Design the piece that carries a humanoid's forearm on its elbow drive.

Datum: elbow axis (x) and forearm axis, hanging.
- Drive output: face at x 33, drive toward −x, 62 mm across. Spigot 18 mm; four M4 on a 27 mm circle at 45 degrees; 3 mm dowel 13.5 mm above the axis; 4 mm clamped.
- Forearm: a tube on the forearm axis with a 58 mm flange, a 40 mm spigot 2 mm high and four M4 threads on a 50 mm circle at 45 degrees. Its length is still open.
- The elbow folds until forearm and upper arm are 45 degrees apart. The upper arm ends in a 58 mm wide flange, its near face 72 mm from the elbow axis. From there its side leg runs to the elbow and holds the drive: outer face at x 32, 66 mm wide at the elbow.
- A thin cable leaves the drive's centre toward +x and must enter the tube.
- Moment: 6 N m in any direction, 37 peak about the elbow.
- Room: x up to 46. Forty a year.

Folding decides the length. The upper arm's flange takes atan(29/72) = 22 degrees of the 45, so mine may take 23, which puts its near face at least 68 mm from the elbow. I choose 72.

The part is an angle milled from solid 6061-T6, because the tube must stand square to the elbow axis. Both legs are 7 mm thick. The foot is a disc as wide as the tube's flange, with a 40 mm bore that centres the tube and lets the cable in.

The side leg is rounded to 20 mm radius at the drive and narrows to 36 mm. A groove 3 mm deep takes the cable down its outer face to a 12 mm hole, where it turns inward; two small holes hold a tie. On a plain inner face the tie's strap, about 1 mm thick, would fill the 1 mm gap to the upper arm's side leg and drag on it in the last 20 degrees or so of the fold. So a recess runs from hole to hole, 3 mm wide for a 2.5 mm strap and 1.5 mm deep, which keeps the strap 0.5 mm below the face and leaves 2.5 mm of metal under the groove. Beside these holes 21 mm of width keeps its full thickness: 21 × 7² / 6 = 172 mm³, or 35 MPa at 6 N m. At the 12 mm hole some 24 mm of width remains: 24 × 7² / 6 = 196 mm³, so 6 N m across the leg gives 31 MPa. The peak of 37 N m about the elbow twists the foot, 36 mm wide at the corner, with about 72 MPa of shear; yield is about 276, in shear about 160.

CAD program (CadQuery, mm):

```python
"""Forearm bracket."""

import math
import cadquery as cq

CLEAR = {3: 3.4, 4: 4.5}  # ISO 273, medium
COUNTERBORE = {4: 7.6}
DOWEL = 3
DOWEL_PLAY = 0.1
SPIGOT = 18
OUT_PCD = 27
GRIP = 4
(a0, a1, ra), (b0, b1, rb), width = (33, 40, 20), (72, 79, 29), 36  # inner face, outer face and radius of the leg across x, then of the leg across z; last the corner's width
TUBE_PILOT = 40
TUBE_PCD = 50
TIE_HOLES = [(-6.5, -39), (6.5, -39)]


def lobe(plane, radius, reach, width):
    """Sketch of a disc that runs out on tangents to a straight end, toward -v."""
    half = width / 2
    angle = math.atan2(-reach, half) + math.acos(radius / math.hypot(reach, half))
    u, v = radius * math.cos(angle), radius * math.sin(angle)
    return (
        cq.Workplane(plane)
        .moveTo(u, v)
        .threePointArc((0, radius), (-u, v))
        .lineTo(-half, -reach)
        .lineTo(half, -reach)
        .close()
    )


side_leg = lobe(cq.Plane.named("YZ", origin=(a0, 0, 0)), ra, b0, width).extrude(a1 - a0)
end_leg = lobe(cq.Plane(origin=(0, 0, -b1), xDir=(0, 1, 0), normal=(0, 0, 1)), rb, a0, width).extrude(b1 - b0)
corner = cq.Workplane("XY").box(a1 - a0, width, b1 - b0, centered=(False, True, False)).translate((a0, 0, -b1))

side = cq.Workplane("YZ", origin=(a1, 0, 0))
end = cq.Workplane("XY", origin=(0, 0, -b0))

# Pilot bore, dowel hole and screw holes for a joint's output flange; the heads are sunk to the grip
part = (
    corner.union(side_leg)
    .union(end_leg)
    .copyWorkplane(side)
    .hole(SPIGOT, a1 - a0)
    .copyWorkplane(side)
    .pushPoints([(0, OUT_PCD / 2)])
    .hole(DOWEL + DOWEL_PLAY, a1 - a0)
    .copyWorkplane(side)
    .polarArray(OUT_PCD / 2, 45, 360, 4)
    .cboreHole(CLEAR[4], COUNTERBORE[4], a1 - a0 - GRIP, a1 - a0)
)

# tube seat
part = (
    part.copyWorkplane(end)
    .hole(TUBE_PILOT, b1 - b0)
    .copyWorkplane(end)
    .polarArray(TUBE_PCD / 2, 45, 360, 4)
    .hole(CLEAR[4], b1 - b0)
)

# wire way
part = part.cut(cq.Workplane("XY").box(3, 6.5, 48, centered=(False, True, False)).translate((a1 - 3, 0, -48)))
part = (
    part.copyWorkplane(side)
    .pushPoints([(0, -48)])
    .hole(12, a1 - a0)
    .copyWorkplane(side)
    .pushPoints(TIE_HOLES)
    .hole(CLEAR[3], a1 - a0)
)

(y0, z), (y1, _) = TIE_HOLES
# sinks the tie's strap, which would drag on the upper arm's side leg
part = part.cut(cq.Workplane("XY").box(1.5, y1 - y0, 3, centered=(False, True, True)).translate((a0, 0, z)))

result = part
```
